A 24 V research robot is switched on, reset and charged at one sloping panel on its end. Lay out that panel.

It carries these fittings, held by nuts behind, except that the toggle's nut, 10 mm across flats, is in front:
- key switch: 22 mm neck, 31 mm bezel;
- toggle switch and four lamps: 6 mm necks, lamp bezels 9 mm;
- reset button: 8 mm neck, 11 mm bezel;
- square push switch: 16 mm neck, 18 x 20 mm bezel;
- power socket: 23.6 mm body, 35 mm square flange, four M3 screws on a 27 mm square.

It is held by M3 screws into the end cover, 92 mm to each side of its centre and 22.5 mm above and below. The space between the neighbouring covers is 202 mm wide and 59 mm high. The cover is open behind, over 171 mm of width. Fingers press it and plugs are pulled from it. Two a year, indoors.

Nine fittings have to share 171 mm of free width. The five that are handled stand in one row near the middle of the height, from key to socket, and the four lamps in a row below.

The large bezels set the spacing. The socket's flange ends 2 mm above the lamp bezels, and the key's bezel leaves about 3 mm to the toggle's nut.

The blank is 198 x 58 mm, which leaves 2 mm to the cover on each side. Round holes are 0.3 to 0.4 mm larger than the necks, so fittings drop in and their nuts hold them.

Sheet of 2 mm is stiff enough between the four screws, and well within the short necks' reach. 5052-H32 is laser-cut in one pass, holes and outline together.

The part in CadQuery (millimetres):

```python
"""Control panel."""

import cadquery as cq

CLEARANCE = {3: 3.4, 4: 4.5, 5: 5.5, 6: 6.6, 8: 9.0}


def four(x, y, about=(0, 0)):
    return [(about[0] + i * x, about[1] + j * y) for j in (-1, 1) for i in (-1, 1)]


PANEL = (198, 58)
PANEL_T = 2
PANEL_BOLTS = four(92, 22.5)
KEY_AT, TOGGLE_AT, BUTTON_AT, ROCKER_AT, SOCKET_AT = (-51, 7), (-27, 5), (-7, 5), (20, 4), (56, 4)
LAMPS, SOCKET_BOLTS = [(-54, -20), (-28, -20), (17, -20), (52, -20)], four(13.5, 13.5, about=(56, 4))


def panel_blank(rounds):
    panel = cq.Workplane("XY").rect(*PANEL).extrude(PANEL_T).edges("|Z").fillet(2)
    for d, points in [(CLEARANCE[3], PANEL_BOLTS), *rounds]:
        holes = cq.Workplane("XY").pushPoints(points).circle(d / 2).extrude(PANEL_T)
        panel = panel.cut(holes)
    return panel


result = panel_blank([(22.3, [KEY_AT]), (6.3, [TOGGLE_AT, *LAMPS]), (8.3, [BUTTON_AT]), (16.3, [ROCKER_AT]), (24, [SOCKET_AT]),
                      (CLEARANCE[3], SOCKET_BOLTS)])
```
